- One of two springs that push the handles of nail nippers apart; 10,000 a year.
- Datum: centre of its M2 screw on the handle's inner face. y runs forward along the face, −x away from the handle; mm.
- Handle: flat from y −4 to 4, then curving toward −x, at R70 ahead and R60 behind. The R70 curve turns through 9.5°, to y 15.6; from there the face runs straight.
- Mating spring, from the opposite handle: shut, it meets this one at (−7.8, 39.1), its end running forward and toward +x at 40.5° to y. It is 5 wide there, then narrows to a central tab 1.6 wide and 3.3 long. The two must stay linked and rock on each other.
- Force between the tips: about 15 N shut, and still pushing when the handles have opened 17°.
- One screw only; the spring must not swivel on it.
- Washed, and steamed at 134 °C.

A flat strip bent along its length gives this travel in little room. I use hard-rolled 301 stainless, 5 × 0.7 mm, blanked and formed. The root is estimated to carry about 1,000 MPa shut, which soft strip wouldn't bear; cycling tests must confirm it.

The root lies flat under the screw, with a 2.2 mm hole, and follows the handle's curve on both sides. That curve stops it swivelling on its single screw. Ahead, the R70 bend carries on through 15.5 degrees, further than the handle's, so the leaf lifts away into a straight arm.

The tip is a fork. Its notch is 2.2 mm wide, 0.3 mm clear on each side of the tab, and its floor lies at the meeting point. The mating spring's shoulders bear on the prongs, which are 1.4 mm wide, two thicknesses, so they blank cleanly. The shape drawn is the leaf shut; it is formed 16 degrees further to give the push.

The model, in OpenSCAD:

```openscad
/* Notched leaf. */

$fn = 96;

seat_at = [16.1, -60];
seat_angle = 12.5;
seat_length = 8;
front_r = 70;
bow_r = 60;
leaf_t = 0.7;
leaf_angle = 28;
leaf_tip = 3.3;
tail_turn = 8;
tail_length = 1.6;
leaf_w = 5;
leaf_hole = 2.2;
leaf_corner = 1.2;
fork_w = 2.2;
tip_corner = 0.6;
fork_corner = 0.4;
arc_steps = 32;
eps = 0.05;

// Unit vector at an angle from +x.
function way(angle) = [cos(angle), sin(angle)];

// Point on the front arc, at a depth in the leaf and a turn from the seat.
function front(t, turn) = [-front_r, seat_length / 2] + way(turn) * (front_r - t);

// Point on the tail's arc, at a depth in the leaf and a turn from the seat.
function bow(t, turn) = [-bow_r, -seat_length / 2] + way(-turn) * (bow_r - t);

function tail_end(t) = bow(t, tail_turn) + way(-90 - tail_turn) * tail_length;

leaf_turn = leaf_angle - seat_angle;
knee = front(0, leaf_turn);
// seat places the leaf in the nippers, whose middle plane is x = 0 there; the arm's face away from the handle
// meets the mating spring on that plane
arm_root = front(leaf_t, leaf_turn);
arm_root_x = seat_at[0] + arm_root[0] * cos(seat_angle) - arm_root[1] * sin(seat_angle);
arm = arm_root_x / sin(leaf_angle);
arm_length = arm + leaf_tip;

function arm_end(t) = front(t, leaf_turn) + way(90 + leaf_turn) * arm_length;

// Side line of the leaf from tail to tip, at a depth in the leaf.
function side(t) = [
    tail_end(t),
    // Root, curved to the handle
    for (i = [0 : arc_steps]) bow(t, tail_turn * (1 - i / arc_steps)),
    for (i = [0 : arc_steps]) front(t, leaf_turn * i / arc_steps),
    // Straight arm
    arm_end(t)
];

module strip() {
    outer = side(0);
    inner = side(leaf_t);
    linear_extrude(leaf_w, center = true)
        polygon(concat(outer, [for (i = [len(inner) - 1 : -1 : 0]) inner[i]]));
}

// Waste outside a rounded corner at the origin, with the material towards -x and -y.
module corner_waste(r) {
    difference() {
        translate([-r, -r]) square(r + eps);
        translate([-r, -r]) circle(r);
    }
}

// Cuts a flat shape through the leaf: its x runs along the leaf, its y across the width.
module through_leaf(at, turn) {
    translate([at[0], at[1], 0])
        rotate([0, 0, turn])
            translate([-leaf_t - eps, 0, 0])
                rotate([90, 0, 90])
                    linear_extrude(leaf_t + 2 * eps)
                        children();
}

module tail_waste() {
    for (m = [0, 1])
        mirror([0, m])
            translate([0, leaf_w / 2])
                mirror([1, 0])
                    corner_waste(leaf_corner);
}

module fork_waste() {
    // Notch
    offset(r = fork_corner) offset(delta = -fork_corner)
        translate([arm, -fork_w / 2])
            square([leaf_tip + 1, fork_w]);

    // Rounded tips of the tines
    for (m = [0, 1])
        mirror([0, m]) {
            translate([arm_length, leaf_w / 2])
                corner_waste(tip_corner);
            translate([arm_length, fork_w / 2])
                mirror([0, 1])
                    corner_waste(tip_corner);
        }
}

difference() {
    strip();
    through_leaf(tail_end(0), -tail_turn) tail_waste();
    rotate([0, 90, 0]) cylinder(d = leaf_hole, h = leaf_w, center = true);
    through_leaf(knee, leaf_turn) fork_waste();
}
```
